This is the main deck of a 900 mm quadcopter: it carries four arm roots above and closes an open-topped box below (x -43 to 137, y ±47), and a hood's rim follows its edge. From the aircraft's centre, x aft and y right, M3 screws meet it at: arm roots on the four diagonals, 89 and 126.5 out, ±9.5 across; box (±7, ±52.5), (98, ±52.5); leg brackets (±7, ±61.5), which also need the edge cut back to y ±66 for x ±14; posts (-35, ±60), (90, ±60); battery tray (-34, ±25), (46, ±25); circuit board (77, ±25), (129, ±25); camera (-142, ±27), (-111, ±27); hood (-88, ±39), (147.5, 0), (±22, ±60). Cable grommets for 11 mm holes sit at (36, 56) and (-115.5, 0), and 19 x 11 sockets at (102, ±37); each root pulls outward with 930 N, the deck is part of the earth path, and 120 are needed a year.

The deck must join many screw points in one plane, carry 930 N from each arm and conduct to earth. A flat plate does all three, so I cut it by laser from 2 mm 7075, holes and outline in one pass.

Each root sits on a stub 36 mm wide. Across two 3.4 mm holes at least 29 x 2 = 58 mm² remains, so the pull averages at most 930 / 58 = 16 MPa. Four screws share it at 230 N each, or 39 MPa on the hole walls. Strength is ample.

Between the stubs the outline draws in towards nose and tail, which saves mass. Behind the rear stubs it stays out at y ±48 so that the box is closed to its rear corners. Shallow notches at the sides let the leg brackets pass. Screw holes are 3.4 mm, which lets parts with several screws find their place. The socket openings have 0.2 mm of room all round.

The model, in CadQuery:

```python
"""Lower plate."""

import math
import cadquery as cq

ARMS = [("rear right", 45, -1), ("front right", 135, 1), ("front left", 225, -1), ("rear left", 315, 1)]  # name, bearing, spin (1: anticlockwise)
PLATE_T = 2
HINGE_R = 139
ROOT_SCREWS = [(x, y) for x in (-50, -12.5) for y in (-9.5, 9.5)]
BRACKET_HALF = 13
BRACKET_X = 7
BRACKET_LOW_Y = 61.5
BOX_SCREW_Y = 52.5
HULL_PLAN = [(-156, 25, 8), (-147, 35, 8), (-88, 45, 0), (-60, 80, 0), (-44, 69, 8), (44, 69, 8), (60, 80, 0), (108, 62, 6), (120, 38, 8), (146, 35, 6), (153, 26, 6)]
STUB_PLAN = [(70, -18), (122, -18), (128, -31), (138, -31), (138, 18), (70, 18)]
CANOPY_SCREWS = [(-88, -39), (-88, 39), (147.5, 0), *[(x, y) for x in (-22, 22) for y in (-60, 60)]]
BATTERY_X = 6
TRAY_SCREWS = [(BATTERY_X + x, y) for x in (-40, 40) for y in (-25, 25)]
BOARD_X = 103
BOARD_HOLES = (26, 25)
NOSE_HOLE_X = -115.5
SPEAKER_HOLE = (36, 56)
DECK_SOCKET = (19, 11)
DECK_SOCKET_AT = (102, 37)
BOX_X = (-43, 137)
BOX_HALF = 47
BOX_REAR_SCREW_X = 98
GROMMET_HOLE = 11
POST_Y = 60
UPPER_POST_X = (-35, 90)
YAW_X = -135
DAMPER_SCREWS = [(x, y) for x in (-7, 24) for y in (-27, 27)]
M3_CLEAR = 3.4


def mirrored(half):
    """A whole outline from its half on the +y side."""
    return [*half, *[(x, -y, r) for x, y, r in reversed(half)]]


def sketch(corners):
    """A closed outline in XY through corners (x, y, radius)."""
    points = [cq.Vector(x, y) for x, y, _ in corners]
    outline = cq.Workplane("XY")
    for k, p in enumerate(points):
        r = corners[k][2]
        a, b = (points[k - 1] - p).normalized(), (points[(k + 1) % len(points)] - p).normalized()
        half = math.acos(a.dot(b)) / 2
        start, end = p + a * (r / math.tan(half)), p + b * (r / math.tan(half))
        outline = outline.lineTo(start.x, start.y) if k else outline.moveTo(start.x, start.y)
        if r:
            middle = p + (a + b).normalized() * (r / math.sin(half) - r)
            outline = outline.threePointArc((middle.x, middle.y), (end.x, end.y))
    return outline.close()


def turned(x, y, bearing):
    a = math.radians(bearing)
    return (x * math.cos(a) - y * math.sin(a), x * math.sin(a) + y * math.cos(a))


def pairs(xs, y):
    return [(x, side * y) for x in xs for side in (-1, 1)]


ROOT_SPOTS = [turned(HINGE_R + x, y, bearing) for _, bearing, _ in ARMS for x, y in ROOT_SCREWS]
BOARD_SPOTS = [(BOARD_X + sx * BOARD_HOLES[0], sy * BOARD_HOLES[1]) for sx in (-1, 1) for sy in (-1, 1)]
BOX_SCREWS = pairs((-BRACKET_X, BRACKET_X, BOX_REAR_SCREW_X), BOX_SCREW_Y)
DECK_SOCKETS = pairs(DECK_SOCKET_AT[:1], DECK_SOCKET_AT[1])

plate = sketch(mirrored(HULL_PLAN)).extrude(PLATE_T)

# it roofs the whole belly box
roof = (
    cq.Workplane("XY")
    .moveTo((BOX_X[1] + 1) / 2, 0)
    .rect(BOX_X[1] + 1, 2 * (BOX_HALF + 1))
    .extrude(PLATE_T)
    .edges("|Z")
    .fillet(2)
)
plate = plate.union(roof)

stub = cq.Workplane("XY").polyline(STUB_PLAN).close().extrude(PLATE_T)
for _, bearing, _ in ARMS:
    plate = plate.union(stub.rotate((0, 0, 0), (0, 0, 1), bearing))

bracket_gaps = (
    cq.Workplane("XY")
    .pushPoints(pairs((0,), (66 + 90) / 2))
    .rect(2 * (BRACKET_HALF + 1), 90 - 66)
    .extrude(PLATE_T)
    .edges("|Z")
    .fillet(1)
)
sockets = (
    cq.Workplane("XY")
    .pushPoints(DECK_SOCKETS)
    .rect(DECK_SOCKET[0] + 0.4, DECK_SOCKET[1] + 0.4)
    .extrude(PLATE_T)
    .edges("|Z")
    .fillet(1)
)
screw_holes = (
    cq.Workplane("XY")
    .pushPoints(
        ROOT_SPOTS + CANOPY_SCREWS + pairs(UPPER_POST_X, POST_Y) + pairs((-BRACKET_X, BRACKET_X), BRACKET_LOW_Y)
        + BOX_SCREWS + TRAY_SCREWS + BOARD_SPOTS + [(YAW_X + x, y) for x, y in DAMPER_SCREWS]
    )
    .circle(M3_CLEAR / 2)
    .extrude(PLATE_T)
)
grommet_holes = (
    cq.Workplane("XY")
    .pushPoints([SPEAKER_HOLE, (NOSE_HOLE_X, 0)])
    .circle(GROMMET_HOLE / 2)
    .extrude(PLATE_T)
)

result = plate.cut(bracket_gaps).cut(screw_holes).cut(grommet_holes).cut(sockets)
```
